This bar closes one side of the square base frame or deck frame of a 500 kg lift platform, standing between two parallel 70 mm square bars whose facing sides are 1,060 mm apart and have 10 mm T-slots, with an 8 mm access hole opposite each joint. In the deck frame two cross bars butt against it 290 mm either side of its middle, each with an M10 button-head screw in its end (head 17.5 mm across and 5.5 mm high, 6 mm key) and each bringing up to 2 kN; a plate is also held along its length by M8 slot nuts, and fixtures use the same 10 mm slots. It works in a dry hall, must lie flush with its neighbours, and 120 are needed a year, the same piece for both frames.

The bar must offer slots on all sides, lie flush at 70 mm and take joints at its ends and along its length. A stock 70 mm square slot profile in 6063 gives all of that from a saw cut, with no welding.

It is 1,060 mm long, the distance between its neighbours. The core is tapped M10, 30 mm deep, at both ends. A button-head screw there slides into the neighbour's slot and is tightened through the neighbour's access hole, so the joint needs no bracket.

The cross bars join in the same way. Their screw heads run in this bar's slot, which is 20 mm wide and 6 mm deep behind its lips, enough for a head of 17.5 by 5.5 mm. An 8 mm hole right through at 290 mm either side of the middle lets the 6 mm key reach them. The base frame leaves these holes unused, but one drilled bar for both frames saves a second part. The ends stay square because they butt.

CAD program (FreeCAD, mm):

```python
"""Side bar."""

import FreeCAD as App
import Part
from FreeCAD import Vector

TAP_DRILL = {3: 2.5, 4: 3.3, 5: 4.2, 6: 5, 8: 6.8, 10: 8.5, 12: 10.2}
SIDE = 1200
FRAME = 70
SHORT_BAR = SIDE - 2 * FRAME
CROSS_AT = 290
LIP = 4.5
SLOT_10 = [(5.1, 0), (5.1, LIP), (10, LIP), (10, 10.5), (7, 13.5)]  # profile slot 10: half width, depth
PROFILE_R, PROFILE_WALL = 2, 2
FRAME_VOID = [(33, 12), (23.5, 12), (19.5, 8), (19.5, 1.25), (8, 1.25), (7, 4.5)]  # half of a corner cell
KEY_HOLE, BAR_THREAD = 8, 30  # the bars are drawn together by a screw in each core

X_AXIS = Vector(1, 0, 0)
Y_AXIS = Vector(0, 1, 0)


def slot_outline(slot, face):
    return [(x, face - depth) for x, depth in slot[::-1]] + [(-x, face - depth) for x, depth in slot]


def prism(outline, length):
    points = [Vector(-length / 2, y, z) for y, z in outline]
    return Part.Face(Part.makePolygon(points + points[:1])).extrude(Vector(length, 0, 0))


def round_long_edges(shape, radius, length):
    return shape.makeFillet(radius, [e for e in shape.Edges if abs(e.Length - length) < 0.001])


def frame_bar(length):
    corner = FRAME / 2 - PROFILE_WALL
    cell = prism(FRAME_VOID[::-1] + [(corner, corner)] + [(y, x) for x, y in FRAME_VOID], length)
    cell = round_long_edges(cell, 1, length)
    slot = prism(slot_outline(SLOT_10, FRAME / 2), length)

    body = Part.makeBox(length, FRAME, FRAME, Vector(-length / 2, -FRAME / 2, -FRAME / 2))
    body = round_long_edges(body, PROFILE_R, length)
    voids = [Part.makeCylinder(TAP_DRILL[10] / 2, length, Vector(-length / 2, 0, 0), X_AXIS)]
    for angle in (0, 90, 180, 270):
        voids.append(slot.rotated(Vector(0, 0, 0), X_AXIS, angle))
        voids.append(cell.rotated(Vector(0, 0, 0), X_AXIS, angle))
    return body.cut(voids)


length = SHORT_BAR
key_holes = (CROSS_AT,)
tapped = True

bar = frame_bar(length)
for x in key_holes:
    for hole_x in (x, -x):
        bar = bar.cut(Part.makeCylinder(KEY_HOLE / 2, 2 * FRAME, Vector(hole_x, -FRAME, 0), Y_AXIS))
if tapped:
    for start in (-length / 2, length / 2 - BAR_THREAD):
        bar = bar.cut(Part.makeCylinder(10 / 2, BAR_THREAD, Vector(start, 0, 0), X_AXIS))

result = bar
Part.show(result)
```
